Eight of these a year drive and return the track chains of a small robot. Two sit on each 8 mm axle, one to a chain, and must stand in phase.

- Chain: ANSI 25, pitch 6.35 mm, bush 3.3 mm, 3.18 mm between the inner plates. Its centre plane is 17.5 mm from the axle's middle.
- Track speed: 0.34 m/s at an axle speed of 100 rpm.
- Every second link carries a track lug, so lugs fan round the axle 22.5 degrees apart, one of them in line with the axle's key. Anything to be tightened must be reached between them.
- Axle: key 2 × 2 × 8 mm, centred 22 mm from the middle, standing 0.8 mm proud.
- A fixed bearing cap, 49 mm across, reaches out to 17.1 mm from the middle.
- Torque on an axle: up to 5.3 N m; take it all on one piece.

The speed fixes the teeth: 0.34 m/s at 100 rpm is 204 mm a turn, or 32 pitches of 6.35 mm. That gives a pitch circle of 64.8 mm. I turn the blank from C45, mill the teeth and broach the keyway. The rim is 2.8 mm thick, to run freely between the chain's plates, and its teeth taper at the tips.

The bearing cap would foul a flat disc, whose inner face lies at 16.1 mm. A dish 52 mm across and 1.4 mm deep clears the cap by 0.4 mm. The remaining web is 1.4 mm thick, with six 10 mm holes to save weight.

The hub points outwards, 20 mm across and 8 mm long, so that it covers the key. At 5.3 N m the key presses with 1.3 kN on about 6 × 0.8 mm, or 276 MPa, which C45 still bears. An M4 set screw stands 101.25 degrees from the key, half a lug spacing off the quarter turn, where a hex key passes between two lugs.

CAD program (build123d, mm):

```python
"""Sprocket. z = 0 is its inner face, 16.1 mm from the axle's middle; z points outwards along the axle, and the key lies on +x."""

from math import cos, pi, radians, sin
from build123d import *

LEAD_IN = 0.4
EDGE = 0.3
KEY_W = 2
KEYWAY_DEPTH = 1
B688 = (8, 16, 5, 10.6)
SHAFT_D = B688[0]
CHAIN_PITCH = 6.35
TEETH = 32
PITCH_R = CHAIN_PITCH / 2 / sin(pi / TEETH)
SPROCKET_D, SPROCKET_T, TOOTH_TAPER = 68, 2.8, (1.6, 0.4)
ROLLER_SEAT_R, ROLLER_SEAT_ANGLE = 1.72, 65
DISH_D, DISH_DEPTH, HUB_D, HUB_L = 52, 1.4, 20, 8
WEB_HOLES, WEB_HOLE_D, WEB_HOLE_R = 6, 10, 18
SET_SCREW_ANGLE = 90 + 360 / TEETH  # from the key: its socket is reached between two lugs
Z = Vector(0, 0, 1)
BELOW = (Align.CENTER, Align.CENTER, Align.MAX)


def at(origin, z=Z, x=None):
    """A place whose z axis points along z."""
    return Location(Plane(origin, x_dir=x, z_dir=z))


def polar(r, angle):
    return r * cos(radians(angle)), r * sin(radians(angle))


def turned(outline, mode=Mode.ADD):
    """Revolves an outline (r, z) about z."""
    with BuildSketch(Plane.XZ) as section:
        Polygon((0, outline[0][1]), *outline, (0, outline[-1][1]), align=None)
    revolve(section.sketch, Axis.Z, mode=mode)


def hole(places, d, depth, lead_in=0):
    """A hole into the face at each place."""
    with Locations(*places):
        Cylinder(d / 2, depth, align=BELOW, mode=Mode.SUBTRACT)
        if lead_in:
            Cone(d / 2, d / 2 + lead_in, lead_in, align=BELOW, mode=Mode.SUBTRACT)


def keyway(length, d=SHAFT_D):
    Box(d / 2 + KEYWAY_DEPTH, KEY_W, length, align=(Align.MIN, Align.CENTER, Align.MIN), mode=Mode.SUBTRACT)


def tooth_gap():
    """One gap of the sprocket: the roller's seat and two straight flanks."""
    flank = polar(CHAIN_PITCH / 2, 90 - ROLLER_SEAT_ANGLE)
    x, y = polar(ROLLER_SEAT_R, 180 - ROLLER_SEAT_ANGLE)
    return [(PITCH_R + x + flank[0], y + flank[1]), (PITCH_R + x, y), (PITCH_R - ROLLER_SEAT_R, 0), (PITCH_R + x, -y), (PITCH_R + x + flank[0], -y - flank[1])]


def sprocket_outline():
    r, (drop, side), top = SPROCKET_D / 2, TOOTH_TAPER, SPROCKET_T + HUB_L
    return [(r - drop, 0), (r, side), (r, SPROCKET_T - side), (r - drop, SPROCKET_T), (HUB_D / 2, SPROCKET_T), (HUB_D / 2, top - LEAD_IN), (HUB_D / 2 - LEAD_IN, top)]


SET_SCREW = at((*polar(HUB_D / 2, SET_SCREW_ANGLE), SPROCKET_T + HUB_L / 2), polar(1, SET_SCREW_ANGLE))

top, gap = SPROCKET_T + HUB_L, tooth_gap()
with BuildPart() as part:
    turned(sprocket_outline())
    hole([at((0, 0, 0), -Z)], DISH_D, DISH_DEPTH, EDGE)
    hole([at((0, 0, DISH_DEPTH), -Z), at((0, 0, top))], SHAFT_D, top, EDGE)
    with BuildSketch(mode=Mode.PRIVATE) as one_gap:
        with BuildLine():
            ThreePointArc(*gap[1:4])
            Polyline(gap[3], gap[4], gap[0], gap[1])
        make_face()
    with BuildSketch():
        with PolarLocations(0, TEETH, 180 / TEETH):
            add(one_gap.sketch)
        with PolarLocations(WEB_HOLE_R, WEB_HOLES):
            Circle(WEB_HOLE_D / 2)
    extrude(amount=SPROCKET_T, mode=Mode.SUBTRACT)
    keyway(top)
    hole([SET_SCREW], 4, HUB_D / 2)

result = part.part
```
